This is the body of an under-sink thermostatic mixing valve, 4,000 a year, for water at 8.6 bar and up to 82 °C. From a datum where the port axes cross, 1/2-14 NPT ports (core hole 18.6 mm at least) face left for hot, right for cold, and up and down for the blend, each 38 mm out; a cap closes the front 19.5 mm ahead, with an M35 × 1.5 spigot 9 mm long and a 32.5 × 2 O-ring at its root, inside four No. 12-24 bracket screws on a 38.1 mm square. A liner seats its 30.5 mm collar 1 mm ahead of the datum, with an M26 × 1 thread that ends 8 mm behind the collar and a 24 × 2 O-ring between the two; it takes cold 7.3 to 10.3 mm behind the datum and hot at its end, 37 mm behind, parted by a 20 × 1.5 O-ring at 28 mm on its 22.9 mm tail, and returns the blend round its front.

Three waters must reach one bore at different depths, and the hot duct has to bend round the cold chamber. That calls for cores, so the body is sand cast in phosphor bronze, which suits drinking water. It parts on the plane through the bore and the side ports, with 1.2° of draft.

Hot runs down a swelling on the left to a chamber behind the liner. Cold feeds a ring round the liner, and the blend collects in a 37 mm chamber open to the top and bottom ports. The wall round the rear chamber is 3.5 mm, which at 8.6 bar carries 0.86 × 14 / 3.5 = 3.4 MPa.

The machined seats step down from 35.7 mm at the cap's O-ring to 23 mm at the liner's tail, so one chucking from the front can turn them all in line. The square flange, 50.8 mm wide and 4.8 mm thick, gives the bracket's screws their thread outside the cap.

The part in FreeCAD (millimetres):

```python
"""Body."""

from math import copysign, radians, sin, tan
import FreeCAD as App
import Part
from FreeCAD import Vector

NPT = (21.1, 1.814)  # 1/2-14 NPT (ASME B1.20.1); the ports are cut on the taper, and drawn at their mouth's size
FLANGE_THREAD = (5.49, 1.058)
CAP_THREAD = (35, 1.5)  # its core passes the liner's socket, 33 across
LINER_THREAD = (26, 1)
NPT_HAND = 8.13
NPT_DEEP = NPT_HAND + 3 * NPT[1]  # turns past hand tight
NPT_DRILL = 18.6  # 0.3 over the standard's tap drill, for the deepest thread that the lathe cuts; sealant fills the crests
NPT_RELIEF, NPT_CLEAR = 2, 3.2  # relief and drilled depth behind the thread
CAP_RING = (32.5, 2)
COLLAR_RING = (24, 2)
SQUEEZED = 0.8
GLAND_WIDE = 1.35
LEAD = (0.6, 1.5)
EDGE, DRAFT, PAD = 0.4, 1.2, 1.6  # edge break; draft and machining stock of the castings
FLANGE_W, FLANGE_R, FLANGE_T, FLANGE_EDGE, FLANGE_Y, HOLE_PITCH = 50.8, 6.35, 4.8, 1.2, -19.5, 38.1
PORT_D, PORT_OUT, PORT_CHAMFER, BLEND_R = 30.5, 38, 1.5, 2.5
HUB_D, HUB_Y, HUB_R, SHOULDER_Y, REAR_D, REAR_Y, REAR_R, CROWN = 47, 16.5, 6, 20, 35, 43, 4, 1
DUCT_X, DUCT_H = -31, 30  # the swelling that houses the hot duct
MIX_D, MIX_Y = 37, (-10, -2.5)  # mixing chamber
COLD_D, COLD_Y = (32, 28), (7.5, 15, 19, 23)  # cold chamber
HOT_D, HOT_Y = 28, (33, 39.5)  # hot chamber
HOT_DUCT = [(-19.5, 1), (-19.5, 16), (-17.5, 21), (-17.5, 33.5), (-5, 33.5), (-5, 39), (-26.5, 39), (-26.5, 16), (-25.8, 11), (-25.8, 1)]
COLD_DUCT = [(25.8, 0.5), (25.8, 8.5), (16, 14.5), (10, 14.5), (10, 8), (15.5, 8), (19.5, 4), (19.5, 0.5)]
HOT_DUCT_H, COLD_DUCT_H, DUCT_R, CORE_R = 20, 13, 2.4, 2
OUTLET_SLOT, OUTLET_REACH, SUMP_D, SUMP_Z = (15, 7.3), 23, 14.4, (17, 24.5)  # from the mixing chamber to the top and bottom ports
COLLAR_Y, TAIL_BORE = -1, 23  # seat and rear bore for the liner
COLLAR_D = 30.5

SLOPE = tan(radians(DRAFT))
ORIGIN, X, Y, Z = Vector(0, 0, 0), Vector(1, 0, 0), Vector(0, 1, 0), Vector(0, 0, 1)


def gland(ring):
    """Depth of an O-ring's groove from the face that it seals on, and its width."""
    return SQUEEZED * ring[1], GLAND_WIDE * ring[1]


def core_r(thread):
    """Radius of the crests of a female thread."""
    return thread[0] / 2 - 0.54 * thread[1]


def outline(corners, radii, inset=0):
    """Closed wire with rounded corners; an inset needs them counter-clockwise, seen from above."""
    bends = []
    for k, (corner, radius) in enumerate(zip(corners, radii)):
        if not radius:
            bends.append([corner])
            continue
        back = (corners[k - 1] - corner).normalize()
        ahead = (corners[(k + 1) % len(corners)] - corner).normalize()
        half = back.getAngle(ahead) / 2
        middle = (back + ahead).normalize()
        centre = corner + middle * (radius / sin(half))
        reach = radius / tan(half)
        bend = [corner + back * reach, centre - middle * radius, corner + ahead * reach]
        scale = 1 - copysign(inset, ahead.cross(back).z) / radius  # inner corners grow
        bends.append([centre + (point - centre) * scale for point in bend])
    edges = []
    for k, bend in enumerate(bends):
        edges.append(Part.LineSegment(bends[k - 1][-1], bend[0]).toShape())
        if len(bend) == 3:
            edges.append(Part.Arc(*bend).toShape())
    return Part.Wire(edges)


def turned(points, axis, rounded=0):
    """Half section through (radius, station) points, closed along the axis and revolved about it."""
    ends = [(0, z) for r, z in (points[-1], points[0]) if r]
    section = [*points, *ends]
    wire = outline([X * r + axis * z for r, z in section], [rounded if r else 0 for r, z in section])
    return Part.Face(wire).revolve(ORIGIN, axis, 360)


def farthest(shape, direction):
    """The face whose centre lies farthest in a direction."""
    return max(shape.Faces, key=lambda face: face.CenterOfMass.dot(direction))


def pipe_port(deep=NPT_DEEP):
    """Half section of a 1/2 NPT port, from its face inward."""
    return [(NPT[0] / 2, 0), (NPT[0] / 2, -deep - NPT_RELIEF), (NPT_DRILL / 2, -deep - NPT_RELIEF), (NPT_DRILL / 2, -deep - NPT_CLEAR)]


PORTS = (0, 90, 180, 270)  # outlet, cold, plugged, hot
HOLES = [(x * HOLE_PITCH / 2, z * HOLE_PITCH / 2) for x, z in ((1, 1), (-1, 1), (-1, -1), (1, -1))]
CAP_SEAT_R = CAP_RING[0] / 2 + gland(CAP_RING)[0]
LINER_NECK_R = LINER_THREAD[0] / 2 - 0.7 * LINER_THREAD[1]
COLLAR_SEAT_R = LINER_NECK_R + gland(COLLAR_RING)[0]
BODY_BORE = [  # (radius, y)
    (CAP_SEAT_R + EDGE, FLANGE_Y), (CAP_SEAT_R, FLANGE_Y + 2 * EDGE), (CAP_SEAT_R, FLANGE_Y + gland(CAP_RING)[1]),
    (CAP_THREAD[0] / 2, FLANGE_Y + gland(CAP_RING)[1]), (CAP_THREAD[0] / 2, MIX_Y[0] + CORE_R),
    (COLLAR_D / 2 + EDGE, MIX_Y[0] + CORE_R), (COLLAR_D / 2 + EDGE, COLLAR_Y),
    (COLLAR_SEAT_R + EDGE, COLLAR_Y), (COLLAR_SEAT_R, COLLAR_Y + 2 * EDGE), (COLLAR_SEAT_R, COLLAR_Y + gland(COLLAR_RING)[1]),
    (LINER_THREAD[0] / 2, COLLAR_Y + gland(COLLAR_RING)[1]), (LINER_THREAD[0] / 2, COLD_Y[0] + CORE_R),
    (core_r(LINER_THREAD), COLD_Y[0] + CORE_R), (core_r(LINER_THREAD), COLD_Y[3] - EDGE),
    (TAIL_BORE / 2, COLD_Y[3] + LEAD[1]), (TAIL_BORE / 2, HOT_Y[0] + CORE_R)]


def body_outside():
    """The body as the pattern forms it, parted at z = 0."""
    hub = outline(
        [Vector(0, FLANGE_Y, 0), Vector(HUB_D / 2, FLANGE_Y, 0), Vector(HUB_D / 2, HUB_Y, 0), Vector(REAR_D / 2, SHOULDER_Y, 0),
         Vector(REAR_D / 2, REAR_Y, 0), Vector(0, REAR_Y + CROWN, 0)],
        [0, 0, HUB_R, BLEND_R, REAR_R, 0])
    side_ports = Part.makeCylinder(PORT_D / 2, 2 * PORT_OUT, Vector(0, 0, -PORT_OUT)).rotated(ORIGIN, Y, 90)
    upright_ports = turned([(PORT_D / 2, -PORT_OUT), (PORT_D / 2 + PORT_OUT * SLOPE, 0), (PORT_D / 2, PORT_OUT)], Z)
    body = Part.Face(hub).revolve(ORIGIN, Y, 360).fuse(side_ports).fuse(upright_ports)
    # the ports meet the hub in free curves
    body = body.makeFillet(BLEND_R, [edge for edge in body.Edges if isinstance(edge.Curve, Part.BSplineCurve)])
    body = body.fuse(duct([(0, 0), (0, REAR_Y), (DUCT_X, REAR_Y), (DUCT_X, 0)], DUCT_H, REAR_R + 2, REAR_R))

    thick = FLANGE_T + PAD + 0.5
    high = FLANGE_W / 2
    inset = high * SLOPE
    x, z = (FLANGE_W + FLANGE_W * SLOPE / 2) / 2, thick / 2
    flange = Part.makeWedge(-x, 0, -z, inset - z, inset - x, x, high, z, z - inset, x - inset)
    flange = flange.rotated(ORIGIN, X, 90).translated(Vector(0, FLANGE_Y + FLANGE_T - thick / 2, 0))
    flange = flange.makeFillet(FLANGE_R, [edge for edge in farthest(flange, Z).Edges if abs(edge.CenterOfMass.x) > 1])
    flange = flange.makeFillet(FLANGE_EDGE, [edge for edge in farthest(flange, Y).Edges if edge.CenterOfMass.z > 1])
    return body.fuse(flange.fuse(flange.mirror(ORIGIN, Z)))


def duct(plan, height, corner, edge):
    """A plan drawn up and down from the parting, with draft and round edges."""
    wires = [outline([Vector(x, y, z) for x, y in plan], [corner] * len(plan), z * SLOPE) for z in (0, height / 2)]
    half = Part.makeLoft(wires, True, True)
    half = half.makeFillet(edge, farthest(half, Z).Edges)
    return half.fuse(half.mirror(ORIGIN, Z))


def outlet_slot(z):
    """Outline of the outlet at a height above the parting."""
    x, y, r = (OUTLET_SLOT[0] - OUTLET_SLOT[1]) / 2, sum(MIX_Y) / 2, OUTLET_SLOT[1] / 2 - z * SLOPE
    return Part.Wire([
        Part.LineSegment(Vector(-x, y - r, z), Vector(x, y - r, z)).toShape(),
        Part.Arc(Vector(x, y - r, z), Vector(x + r, y, z), Vector(x, y + r, z)).toShape(),
        Part.LineSegment(Vector(x, y + r, z), Vector(-x, y + r, z)).toShape(),
        Part.Arc(Vector(-x, y + r, z), Vector(-x - r, y, z), Vector(-x, y - r, z)).toShape()])


def body_rooms():
    """The cored chambers and ducts."""
    rooms = duct(HOT_DUCT, HOT_DUCT_H, DUCT_R, CORE_R).fuse(duct(COLD_DUCT, COLD_DUCT_H, DUCT_R, CORE_R))
    for room in ([(MIX_D / 2, y) for y in MIX_Y], [(HOT_D / 2, y) for y in HOT_Y], [(COLD_D[k // 2] / 2, y) for k, y in enumerate(COLD_Y)]):
        rooms = rooms.fuse(turned(room, Y, CORE_R))
    outlet = Part.makeLoft([outlet_slot(0), outlet_slot(OUTLET_REACH)], True, True)
    outlet = outlet.fuse(outlet.mirror(ORIGIN, Z))
    rooms = rooms.fuse(outlet)
    sump = turned([(SUMP_D / 2, z) for z in SUMP_Z], Z, CORE_R)
    for side in (sump, sump.mirror(ORIGIN, Z)):
        rooms = rooms.fuse(side.translated(Vector(0, MIX_Y[1], 0)))
    return rooms


body = body_outside().cut(
    Part.makeBox(2 * FLANGE_W, 2 * FLANGE_T, 2 * FLANGE_W, Vector(-FLANGE_W, FLANGE_Y - 2 * FLANGE_T, -FLANGE_W)))
body = body.makeChamfer(PORT_CHAMFER, [edge for way in (X * -1, X, Z) for edge in farthest(body, way).Edges])
body = body.cut(body_rooms()).cut(turned(BODY_BORE, Y))
port = turned(pipe_port(), Z).translated(Vector(0, 0, PORT_OUT))
for angle in PORTS:
    body = body.cut(port.rotated(ORIGIN, Y, angle))
for x, z in HOLES:
    body = body.cut(Part.makeCylinder(FLANGE_THREAD[0] / 2, 2 * FLANGE_T, Vector(x, FLANGE_Y, z), Y))

result = body.removeSplitter()
Part.show(result)
```
